Please design the trim cover that closes the outside of a scooter's hub-motor wheel. It keeps dirt off the tyre valve and is the face people see.

Measure from the wheel's axis at the tyre's mid-plane, z outward. The hub has a round recess, about 154 mm across, with its mouth at z 28. In it stand six bosses with M4 threads at radius 68, tops at z 24; the button heads are 7.6 mm across. The hub's middle, 46 mm across, rises to z 28.

The valve stands midway between two bosses and points toward the axis, leaning 20° outward. Its cap ends at radius 57 and reaches z 29; the flange at its foot, 8 mm across, reaches z 23.8 at radius 73.5. A workshop must screw a hose on it with the cover in place; a soft lid, 13 mm wide and starting at radius 21, then closes the way in.

Stay inside the tyre's side wall at z 34.7, or kerbs will scrape the cover. Rain, mud, stones. 40,000 a year; we cannot paint plastics.

A visible, unpainted cover at this volume is an ABS injection moulding, coloured through and drawn along the wheel's axis.

The face is slightly domed, z 34 at the middle and 33 at radius 60, then falls to 27.5 at the edge. It stays inside the tyre's side wall and clears the valve cap under a 2.5 mm wall. At 153 mm across, it drops into the hub's recess with a small gap. Its skirt ends at z 24, level with the underside of the notches' floors, and passes 0.5 mm above the flange at the valve's foot. A skirt only 0.5 mm longer leaves 0.05 mm there, which moulding tolerances use up.

The six screws sit in notches that are open to the rim. Each has a 2 mm floor at z 24 to 26, which lies straight on the hub's boss, so tightening doesn't bend the face.

For the valve there is a slot 10.6 mm wide from radius 24 to 62, long enough to bring a hose in at the valve's angle. A recess 0.8 mm deep round it takes the soft lid.

CAD program (FreeCAD, mm):

```python
"""Wheel cover."""

import math
import FreeCAD as App
import Part
from FreeCAD import Vector

WALL = 2.5  # of the moulded covers
COVER_SCREW_R = 68
COVER_SEAT = 26
COVER_FACE = [(0, 34), (30, 33.75), (60, 33)]
COVER_EDGE, TAB_W, TAB_FROM = (76.5, 27.5), 13, 21
HATCH = (24, 62, 10.6)  # under the tab, for the valve's extension hose: from radius, to radius, width


def peg(d0, d1, z0, z1):
    """A pin, boss or cored hole with draft."""
    return Part.makeCone(d0 / 2, d1 / 2, z1 - z0, Vector(0, 0, z0))


def pad(w, l, z0, z1, lean, r):
    """A rib or pocket, w by l at z0, whose sides lean in by so many degrees toward z1."""
    def outline(z, less):
        x, y, rad = w / 2 - less, l / 2 - less, r - less
        cx, cy = x - rad, y - rad
        up = Vector(0, 0, 1)
        return Part.Wire([
            Part.makeLine(Vector(-cx, -y, z), Vector(cx, -y, z)),
            Part.makeCircle(rad, Vector(cx, -cy, z), up, 270, 360),
            Part.makeLine(Vector(x, -cy, z), Vector(x, cy, z)),
            Part.makeCircle(rad, Vector(cx, cy, z), up, 0, 90),
            Part.makeLine(Vector(cx, y, z), Vector(-cx, y, z)),
            Part.makeCircle(rad, Vector(-cx, cy, z), up, 90, 180),
            Part.makeLine(Vector(-x, cy, z), Vector(-x, -cy, z)),
            Part.makeCircle(rad, Vector(-cx, -cy, z), up, 180, 270),
        ])
    return Part.makeLoft([outline(z0, 0), outline(z1, abs(z1 - z0) * math.tan(math.radians(lean)))], True, True)


def cover_face(depth=0.0):
    """All that lies more than depth under the face of the wheel cover."""
    (r0, z0), (r1, z1) = COVER_FACE[-1], COVER_EDGE
    points = [Vector(-r, 0, z - depth) for r, z in COVER_FACE]
    crown = Part.BSplineCurve()
    crown.interpolate(points)
    rest = Part.makePolygon([
        points[-1],
        Vector(-(r1 + 3), 0, z1 - 3 * (z0 - z1) / (r1 - r0) - depth),
        Vector(-(r1 + 3), 0, 15),
        Vector(0, 0, 15),
        points[0],
    ])
    profile = Part.Face(Part.Wire([crown.toShape()] + rest.Edges))
    return profile.revolve(Vector(0, 0, 0), Vector(0, 0, 1), 360)


def tab_outline(gap=0.0):
    return pad(80, TAB_W + 2 * gap, 20, 40, 0, TAB_W / 2 + gap - 0.01).translated(Vector(TAB_FROM + 40 - gap, 0, 0))


def hatch():
    r0, r1, w = HATCH
    return pad(r1 - r0, w, 20, 40, 0, w / 2 - 0.4).translated(Vector((r0 + r1) / 2, 0, 0))


def screw_notch(grow=0.0):
    """Round a screw of the wheel cover, and open to its rim."""
    notch = pad(24 + 2 * grow, 9 + 2 * grow, 40, COVER_SEAT - 4 * grow / 3, 1.5, 4.4 + grow)
    return notch.translated(Vector(12 - 4.4, 0, 0))


def at_screws(shape):
    """Copies of a shape at all screws, its x axis pointing outward."""
    moved = shape.translated(Vector(COVER_SCREW_R, 0, 0))
    return [moved.rotated(Vector(0, 0, 0), Vector(0, 0, 1), 30 + 60 * i) for i in range(6)]


r, foot = COVER_EDGE[0], COVER_SEAT - 2  # the skirt ends level with the notches' floors, clear of the valve's flange
room = cover_face(WALL).common(peg(2 * r - 4, 2 * r - 5, foot - 1, 40)).cut(at_screws(screw_notch(1.5)))

cover = cover_face().common(peg(2 * r + 0.4, 2 * r - 0.4, foot, 40))
cover = cover.cut(room)
cover = cover.cut(tab_outline(0.15).cut(cover_face(0.8))).cut(hatch())
cover = cover.cut(at_screws(screw_notch()))
cover = cover.cut(at_screws(peg(4.5, 4.6, foot - 1, COVER_SEAT)))

result = cover.removeSplitter()
Part.show(result)
```
